- A fixed post that keeps a sliding lens arm from turning and ends its upward stroke.
- Datum: underside of the fixed plate above, z = 0, with z negative downward; mm.
- That plate is 18 thick, with a 4.5 hole on the post's axis that can be reached from above.
- The arm is 6 thick and has an 8.2 hole. Its top face must stop at z = -42; at the lowest its underside is at z = -60.
- The next surface below is at z = -82.
- Worst loads: 245 N upward when the arm is driven into the stop, and 7 N sideways from the lead screw's torque.
- Runs dry beside optics, at 15 to 35 °C.
- Yearly need: 200.

Sliding without lubricant beside lenses calls for a hard-wearing bare surface that sheds no coating, so the post is a sawn length of 12 mm stainless 303 bar, tapped at the top, turned down at the lower end and passivated.

The full 12 mm runs down to z = -42, where the shoulder stops the arm. The ring left outside the arm's hole is 60 mm², so 245 N presses it with 4 MPa. Below that the post is 8 mm, which gives the arm 0.1 mm a side. It stays full size to z = -62, 2 mm beyond the arm's lowest position, and then tapers to 6 mm so that the arm slips on easily.

An M4 thread 9 mm deep in the top takes a screw through the plate. The plate's 4.5 hole lets the post sit up to 0.25 mm off its place, more than the arm's 0.1 mm a side, so the screw is tightened from above only when the arm is on the post and slides freely. With 7 N at the arm's lowest position, the post bends by about 0.003 mm, so stiffness is no concern.

The part in build123d (millimetres):

```python
"""Focus guide."""

from build123d import *

UP = (0, 0, 1)
RIGHT = (1, 0, 0)
BACK = (0, 1, 0)
CUT = Mode.SUBTRACT
PITCH = {2: 0.4, 3: 0.5, 4: 0.7, 5: 0.8, 8: 1}
BED_Z = 340
FOCUS_Z = 281
FOCUS_T = 6
FOCUS_RANGE = [-1, 11]


def spots(points, level, way=UP):
    """Places on a face that looks along way, from their two other coordinates."""
    k = [abs(v) for v in way].index(1)
    return [Plane((*p[:k], level, *p[k:]), x_dir=BACK if k == 0 else RIGHT, z_dir=way).location for p in points]


def outline(points):
    """A face through corners (x, y) or (x, y, radius)."""
    with BuildSketch(mode=Mode.PRIVATE) as sketch:
        turn = sum(a[0] * b[1] - a[1] * b[0] for a, b in zip(points, points[1:] + points[:1]))
        Polygon(*[p[:2] for p in (points if turn > 0 else points[::-1])], align=None)
        for x, y, radius in (p for p in points if len(p) == 3):
            fillet(sketch.vertices().sort_by_distance((x, y, 0))[0], radius)
    return sketch.face()


def rounds(places, d, depth, mode=Mode.ADD):
    """Cylinders that reach from each place into its face."""
    with Locations(*places):
        Cylinder(d / 2, depth, align=(Align.CENTER, Align.CENTER, Align.MAX), mode=mode)


def holes(places, d, depth):
    rounds(places, d, depth, CUT)


def taps(places, size, depth):
    """Blind threads, drilled three pitches deeper."""
    holes(places, size, depth)
    holes(places, size - PITCH[size], depth + 3 * PITCH[size])


def turned(points, mode=Mode.ADD):
    revolve(Plane.XZ * outline(points), Axis.Z, mode=mode)


stop = FOCUS_Z + FOCUS_T + FOCUS_RANGE[1] - BED_Z
with BuildPart() as guide:  # hangs from the plate above; its shoulder ends the arm's upward stroke
    turned([(0, stop - 22), (3, stop - 22), (4, stop - 20), (4, stop), (6, stop), (6, -0.5), (5.5, 0), (0, 0)])
    taps(spots([(0, 0)], 0), 4, 9)

result = guide.part
```
